This base holds an optical encoder's lamp and circuit board true to a motor's shaft, under a cover 78 mm wide inside. Heights run from its seat on the motor's rear face, where a 30 mm hole centres it and three M3 screws stand on a 64 mm circle at 90, 210 and 330°; a 15 mm shaft passes through, carrying a 44 mm glass disc at 15.5 mm. The board lies at 19.5 mm, with M2.5 screws at 60, 180 and 300° and 2 mm dowels at 0 and 240°, all on a 56 mm circle, and the lamp's holder, 8.9 mm round with a 4.2 mm wide nose, rests at 6 mm height, 18 mm out at 270°, its two leads leaving outward to 28.5 mm. It sees motor heat and 20,000 are made a year.

The posts, bosses and lead channel all draw in one direction, so this is a plain A380 die casting without slides. Only the locating faces and the holes are machined.

A spigot 29.96 mm across and 2 mm high centres the base on the motor. The plate is 72 mm across and 4 mm thick, with a 21 mm hole that clears the shaft by 3 mm all round.

Three posts for the screws and two for the dowels are milled to 19.5 mm in one pass, so the board lies parallel to the disc. The dowels, in holes reamed 5 mm deep, locate it; the screws only clamp.

The lamp's boss is 8 mm high with a 9 mm seat sunk 2 mm, which puts the holder at 6 mm. A 4.6 mm wide channel runs outward from under it, leaving 2 mm of floor. It takes the leads, and the holder's nose lies in it and cannot turn. A wall, 47 mm inside and 16 mm high, reaches up to the disc's edge.

The model, in CadQuery:

```python
"""Encoder base."""

from math import atan, cos, degrees, radians, sin, tan
import cadquery as cq

FLANGE_T = 13
FRAME_LEN = 99
BRACKET_LEN = 39
BRACKET_AT = FLANGE_T + FRAME_LEN
BRACKET_END = BRACKET_AT + BRACKET_LEN
STOCK = 0.5                 # on the machined faces of die castings
CORE_DRAFT = 2
LEAD_IN = 0.5
PILOT_PLAY = 0.04
PITCH = {2.5: 0.45, 3: 0.5, 4: 0.7, 5: 0.8, 6: 1}                   # ISO 261 coarse
CLEARANCE = {2.5: 2.7, 3: 3.4, 4: 4.5, 5: 5.5, 6: 6.6, 8: 9}
DRILL_POINT = 140
PLATFORM_H = 2.5
REGISTER_D = 30
PLATFORM_AT = BRACKET_END + PLATFORM_H
BASE_D, BASE_T, BASE_HOLE_D, BASE_SPIGOT_H = 72, 4, 21, 2
BASE_PCD, BASE_ANGLE = 64, 90
SHROUD_ID, SHROUD_OD, SHROUD_H, SHROUD_GAP = 47, 52.5, 16, 9
POST_PCD, POST_ANGLE, POST_D, POST_THREAD = 56, 60, 6.5, 6
DOWEL_ANGLES = (0, 240)
DOWEL_POST_D = 5
DOWEL_D = 2
DOWEL_DEPTH, DOWEL_DRILL, DOWEL_DRILLED = 5, 1.9, 6.2                # reamed, and drilled to the point
TRACK_R, LAMP_BOSS_D, LAMP_BOSS_H = 18, 12, 8
LAMP_WAY_W, LAMP_WAY_FLOOR, LAMP_WAY_END = 4.6, 2, 31
HOLDER_D = 9
HOLDER_SUNK = 2
BOARD_AT = 173


def polar(r, angle):
    return r * cos(radians(angle)), r * sin(radians(angle))


def bolt_circle(pcd, count, start):
    return [polar(pcd / 2, start + k * 360 / count) for k in range(count)]


def slope(angle):
    return tan(radians(angle))


def tap_drill(size):
    return round(size - PITCH[size], 2)


def drill_depth(size, thread):
    """To the drill's point: three pitches of full diameter below the thread."""
    return round(thread + 3 * PITCH[size] + tap_drill(size) / 2 / slope(DRILL_POINT / 2), 1)


def half_section(points):
    """A half section (r, z) in the XZ plane, for a revolve about Z."""
    return cq.Workplane("XZ").polyline(points).close()


def blind_hole(d, length, drill, depth):
    """From z = 0 downward: drilled to a depth, then tapped or reamed to d over a length."""
    core = drill / 2
    return half_section([(0, 0), (d / 2, 0), (d / 2, -length), (core, -length),
                         (core, core / slope(DRILL_POINT / 2) - depth), (0, -depth)]).revolve(360, (0, 0), (0, 1))


def tapped_hole(size, thread):
    return blind_hole(size, thread, tap_drill(size), drill_depth(size, thread))


BASE_HOLES = bolt_circle(BASE_PCD, 3, BASE_ANGLE)
POST_HOLES = bolt_circle(POST_PCD, 3, POST_ANGLE)
DOWEL_HOLES = [polar(POST_PCD / 2, angle) for angle in DOWEL_ANGLES]
POST_H = BOARD_AT - PLATFORM_AT


def base_casting():
    """Die casting, parted at its seat, z = 0."""
    top = POST_H + STOCK
    spigot, hole = REGISTER_D / 2 + STOCK, BASE_HOLE_D / 2
    casting = half_section([
        (hole, -BASE_SPIGOT_H - STOCK), (spigot, -BASE_SPIGOT_H - STOCK), (spigot + 0.15, -STOCK), (BASE_D / 2, -STOCK), (BASE_D / 2 - 0.2, BASE_T),
        (SHROUD_OD / 2 + 0.8, BASE_T), (SHROUD_OD / 2, BASE_T + 0.8), (SHROUD_OD / 2 - 0.4, SHROUD_H), (SHROUD_ID / 2 + 0.4, SHROUD_H),
        (SHROUD_ID / 2, BASE_T + 0.8), (SHROUD_ID / 2 - 0.8, BASE_T), (hole + 0.4, BASE_T),
    ]).revolve(360, (0, 0), (0, 1))
    # gap in the shroud for the lamp's lead
    gap_h = SHROUD_H - LAMP_BOSS_H + 1
    gap_top = (SHROUD_GAP + 1) / 2
    gap_foot = gap_top - gap_h / slope(87)
    gap = (
        cq.Workplane("XZ").workplane(offset=TRACK_R)
        .polyline([(-gap_top, SHROUD_H), (-gap_foot, SHROUD_H - gap_h), (gap_foot, SHROUD_H - gap_h), (gap_top, SHROUD_H)])
        .close()
        .extrude(BASE_D / 2)
    )
    posts = (
        cq.Workplane("XY").pushPoints(POST_HOLES)
        .circle(POST_D / 2 + top * slope(CORE_DRAFT))
        .extrude(top, taper=CORE_DRAFT)
    )
    dowel_posts = (
        cq.Workplane("XY").pushPoints(DOWEL_HOLES)
        .circle(DOWEL_POST_D / 2 + top * slope(CORE_DRAFT))
        .extrude(top, taper=CORE_DRAFT)
    )
    lamp_boss = (
        cq.Workplane("XY").center(0, -TRACK_R)
        .circle(LAMP_BOSS_D / 2 + 0.4)
        .extrude(LAMP_BOSS_H, taper=degrees(atan(0.4 / LAMP_BOSS_H)))
    )
    # the way for the lamp's leads, from under its holder out through the shroud
    lamp_way = (
        cq.Workplane("XY", origin=(0, 0, LAMP_WAY_FLOOR))
        .center(0, -(TRACK_R + LAMP_WAY_END - LAMP_WAY_W / 2) / 2)
        .slot2D(LAMP_WAY_END + LAMP_WAY_W / 2 - TRACK_R, LAMP_WAY_W, 90)
        .extrude(LAMP_BOSS_H, taper=-CORE_DRAFT)
    )
    return casting.cut(gap).union(posts).union(dowel_posts).union(lamp_boss).cut(lamp_way)


def base_spigot():
    r = (REGISTER_D - PILOT_PLAY) / 2
    return [(r - LEAD_IN, -BASE_SPIGOT_H), (r, LEAD_IN - BASE_SPIGOT_H), (r, 0)]


hole, dowel_hole = tapped_hole(2.5, POST_THREAD), blind_hole(DOWEL_D, DOWEL_DEPTH, DOWEL_DRILL, DOWEL_DRILLED)
seat_cut = half_section(
    [(0, -BASE_SPIGOT_H), *base_spigot(), (BASE_D, 0), (BASE_D, -10), (0, -10)]
).revolve(360, (0, 0), (0, 1))
top_cut = cq.Workplane("XY", origin=(0, 0, POST_H)).circle(BASE_D).extrude(2 * STOCK)

base = base_casting().cut(seat_cut).cut(top_cut)
for x, y in POST_HOLES:
    base = base.cut(hole.translate((x, y, POST_H)))
base = (
    base
    .copyWorkplane(cq.Workplane("XY", origin=(0, 0, POST_H)))
    .pushPoints(BASE_HOLES)
    .hole(CLEARANCE[3])
    .copyWorkplane(cq.Workplane("XY", origin=(0, -TRACK_R, LAMP_BOSS_H)))
    .pushPoints([(0, 0)])
    .hole(HOLDER_D, HOLDER_SUNK)
)
for x, y in DOWEL_HOLES:
    base = base.cut(dowel_hole.translate((x, y, POST_H)))

result = base
```
